- Job: join the steering bearing, worm drive and cover of a rover's rear wheel to the mount on its bogie. Both rear corners use it, facing the same way; the worm's motor points inboard at each.
- Datum: the steering axis, on the bearing ring's upper face; +x towards the worm.
- Ring, below: 124 mm across, 73 mm neck standing 14 mm up, six M4 threads on an 84 mm circle. Openings of 9.5 mm from below let in the yoke's screws at x = 46.5, as the yoke goes on after the ring.
- Worm yoke, above: its axis must lie at x = 55, z = 32, and is 22 mm above its foot. M4 threads at x = 46.5 and 63.5, y = ±20.5; dowel holes, 4 mm, at x = 65, y = ±11.
- Cover, above: 3.4 mm holes at x = -30 and 18, y = ±57; its flange reaches x = 80.
- Mount, below: 24 × 128 mm, from x = -64 to -88, M6 threads at x = -76, y = 0 and ±48.
- Load: 700 N up on the axis, 470 N along x at z = -404.
- Four a year, in dust and rain.

The worm's height fixes the thickness: 32 - 22 = 10 mm. So the question is whether a 10 mm plate is strong enough.

At the mount's edge it bends under 700 N × 64 mm + 470 N × 404 mm = 235 N m. Over the full 128 mm width that is 235,000 / 2,133 = 110 MPa. 6061-T6 yields at 275, so a flat plate does, milled without ribs.

The plate runs from x = -88, flush with the mount, to x = 80 under the cover's flange. A 73.05 mm bore centres it on the ring's neck.

The ring's screws are countersunk from above, to leave the room under the cover free. The yoke's are countersunk from below, because the ring lies under two of them. Two pressed dowels keep the worm at its distance from its wheel.

Every hole pattern is symmetrical about x, so the same plate serves both corners. Each long edge also has one shallow 3.5 mm hole.

CAD program (build123d, mm):

```python
"""Rear steering base. The origin is on the steering axis at the wheel axle's height; the brief's datum, the ring's upper face, is at z = 234."""

import math
from build123d import *

MOUNT_X = (64, 88)
MOUNT_SCREW_Y = (-48, 0, 48)
RING_PCD = 84
RING_NECK = 73
BASE_Z, BASE_T, BASE_X, BASE_W = 234, 10, (-72, 80), 128
BASE_TOP = BASE_Z + BASE_T
EDGE_HOLE = (3.5, 4)
WORM_MODULE = 1.5
WORM_D = 20
WORM_TEETH = 60
WORM_X = (WORM_D + WORM_MODULE * WORM_TEETH) / 2
COVER_SCREWS = [(x, y) for x in (-30, 18) for y in (-57, 57)]
CLEAR = {2: 2.4, 3: 3.4, 4: 4.5, 5: 5.5, 6: 6.6, 8: 9}
PIN_PRESS = 0.02
Y = Vector(0, 1, 0)
Z = Vector(0, 0, 1)
DOWN = (Align.CENTER, Align.CENTER, Align.MAX)


def polar(r, angle, z=0):
    return Vector(r * math.cos(math.radians(angle)), r * math.sin(math.radians(angle)), z)


def facing(normal, points):
    """Places on a face, each with its z pointing out of the material."""
    return [Plane(origin=p, z_dir=normal).location for p in points]


def circle_of(r, angles, z, normal=Z):
    return facing(normal, [polar(r, a, z) for a in angles])


def every(count, start=0):
    return [start + 360 * k / count for k in range(count)]


def block(xs, ys, zs, mode=Mode.ADD):
    with Locations((sum(xs) / 2, sum(ys) / 2, sum(zs) / 2)):
        Box(abs(xs[1] - xs[0]), abs(ys[1] - ys[0]), abs(zs[1] - zs[0]), mode=mode)


def about(middle, size):
    return middle - size / 2, middle + size / 2


def drilled(places, d, depth):
    with Locations(*places):
        Cylinder(d / 2, depth, align=DOWN, mode=Mode.SUBTRACT)


def countersunk(places, m, depth, sink=0):
    drilled(places, CLEAR[m], depth)
    with Locations(*places):
        Cone(m / 2, 1.12 * m + sink, 0.62 * m + sink, align=DOWN, mode=Mode.SUBTRACT)


BLOCK_SCREWS = facing(-Z, [(WORM_X + x, y, BASE_Z) for x in (-8.5, 8.5) for y in (-20.5, 20.5)])
BLOCK_DOWELS = facing(-Z, [(WORM_X + 10, y, BASE_Z) for y in (-11, 11)])


def steering_base(back):
    with BuildPart() as base:
        block((back, BASE_X[1]), about(0, BASE_W), (BASE_Z, BASE_TOP))
        fillet(base.edges().filter_by(Axis.Z).group_by(Axis.X)[-1], 8)
        drilled([Pos(0, 0, BASE_TOP)], RING_NECK + 0.05, BASE_T)
        countersunk(circle_of(RING_PCD / 2, every(6), BASE_TOP), 4, BASE_T)
        countersunk(BLOCK_SCREWS, 4, BASE_T)
        drilled(BLOCK_DOWELS, 4 - PIN_PRESS, BASE_T)
        drilled([Pos(*p, BASE_TOP) for p in COVER_SCREWS], 3, BASE_T)
    return base.part


def base_edge_hole(side):
    drilled(facing(Y * side, [(0, side * BASE_W / 2, BASE_Z + BASE_T / 2)]), *EDGE_HOLE)


MOUNT_MID = sum(MOUNT_X) / 2

with BuildPart() as base:
    add(steering_base(-MOUNT_X[1]))
    drilled([Pos(-MOUNT_MID, y, BASE_TOP) for y in MOUNT_SCREW_Y], CLEAR[6], BASE_T)
    for side in (1, -1):
        base_edge_hole(side)

result = base.part
```
